The forearm tube of a prosthetic hand is open toward the wearer's socket. This part closes it and carries the battery. 350 a year.

Datum: the tube's end face, on its axis.
- Tube: 54 mm outside, 51 mm bore, with two opposite 2.5 mm holes 5 mm in from the end.
- Battery: 34 x 14 mm in section, 36 mm long, 38 g, standing along the axis on 1 mm foam tape. It swells with age and needs 1 mm of foam round it.
- Two electrode leads leave 20 mm off the axis, a quarter turn from the holes. Each has a plug of 8 x 4 mm on its inner end, and a grommet with a 4 mm neck, 2.5 mm long, between 6 mm lips.
- A charging socket reaches to 14 mm from the axis, 35 mm in, on one lead's side.
- The wearer's socket clamps on the tube, so no arm load arrives here.
- It comes off whenever the battery is changed.

The leads decide the layout. Their plugs will not pass a 4 mm hole, so I cut two notches that are open at the rim, and each lead slides in sideways with its grommet. The floor is 2.5 mm thick there, to suit the grommet's neck.

A 54 mm flange, 2 mm thick, lands on the tube's end. Behind it a plug 50.7 mm across enters 9 mm, with 0.15 mm of play all round. It is hollowed from outside to save weight, except for two pads 7 mm wide that take self-tapping screws through the tube's holes.

The battery stands in a cradle of 36 x 16 mm, which leaves the foam its 1 mm. Walls 1.6 mm thick and 22 mm high steady a 36 mm cell and still leave its end free to grip.

Cradle, notches and hollow would make a costly mould for 350 pieces. Sintered PA12 needs none, and is tough enough for screws that are seldom turned.

The part in build123d (millimetres):

```python
"""Socket floor. Shuts the tube toward the wearer's socket; it holds the battery, and lets the electrodes' leads out through two open notches.
The tube's end face lies at z = -95.3, not at the origin; z is the tube's axis and points into the tube."""

from build123d import *

SHELL_WALL = 1.6
POST_D = 6
PILOT = 1.7
COLLAR_LENGTH = 10
ARM_D = 54
ARM_LENGTH = 85
ARM_WALL = 1.5
BATTERY_PLAY = 1
BATTERY, FLOOR_RIM, FLOOR_DEPTH, FLOOR_WALL, CRADLE = (36, 34, 14), 2, 9, 2.5, 22
LEAD_OUT_R = 20
FLOOR_GROMMET = (1.5, 4, 6, 1)


def outline(corners):
    """A face through corners (x, y), or (x, y, radius) where they are rounded."""
    with BuildSketch() as face:
        Polygon(*[c[:2] for c in corners], align=None)
        for x, y, radius in (c for c in corners if len(c) > 2):
            fillet(face.vertices().sort_by_distance((x, y, 0))[0], radius)
    return face.sketch


def rod(d, start, end):
    way = Vector(end) - Vector(start)
    return Solid.make_cylinder(d / 2, way.length, Plane(start, z_dir=way))


def turning(profile):
    with BuildPart() as piece:
        with BuildSketch(Plane.XZ):
            add(outline(profile))
        revolve(axis=Axis.Z)
    return piece.part


ARM_FACE = -COLLAR_LENGTH - 0.3
ARM_END = ARM_FACE - ARM_LENGTH
ARM_BORE = ARM_D - 2 * ARM_WALL
FLOOR_SCREW_AT = ARM_END + 5
FLOOR_BACK, FLOOR_FRONT = ARM_END - FLOOR_RIM, ARM_END + FLOOR_DEPTH

r = ARM_BORE / 2 - 0.15
with BuildPart() as floor:
    add(turning([(0, FLOOR_BACK), (ARM_D / 2, FLOOR_BACK, 1), (ARM_D / 2, ARM_END), (r, ARM_END), (r, FLOOR_FRONT - 0.8), (r - 0.8, FLOOR_FRONT), (0, FLOOR_FRONT)]))
    with BuildSketch(Plane.XY.offset(FLOOR_FRONT)):
        for more, mode in ((BATTERY_PLAY + SHELL_WALL, Mode.ADD), (BATTERY_PLAY, Mode.SUBTRACT)):
            RectangleRounded(BATTERY[1] + 2 * more, BATTERY[2] + 2 * more, 2 + more, mode=mode)
    extrude(amount=CRADLE)
    with BuildSketch(Plane.XY.offset(FLOOR_BACK)):
        Circle(r - FLOOR_WALL)
        with Locations((r, 0), (-r, 0)):
            RectangleRounded(16, POST_D + 1, 2, mode=Mode.SUBTRACT)
    extrude(amount=FLOOR_FRONT - FLOOR_WALL - FLOOR_BACK, mode=Mode.SUBTRACT)
    for width, top in ((FLOOR_GROMMET[1], FLOOR_FRONT), (FLOOR_GROMMET[2] + 1, FLOOR_FRONT - FLOOR_WALL)):
        with BuildSketch(Plane.XY.offset(FLOOR_BACK)):
            with PolarLocations(LEAD_OUT_R + 5, 2, 90):
                SlotCenterToCenter(10, width)
        extrude(amount=top - FLOOR_BACK, mode=Mode.SUBTRACT)
    for side in (1, -1):
        add(rod(PILOT, (side * 30, 0, FLOOR_SCREW_AT), (side * 19, 0, FLOOR_SCREW_AT)), mode=Mode.SUBTRACT)

result = floor.part
```
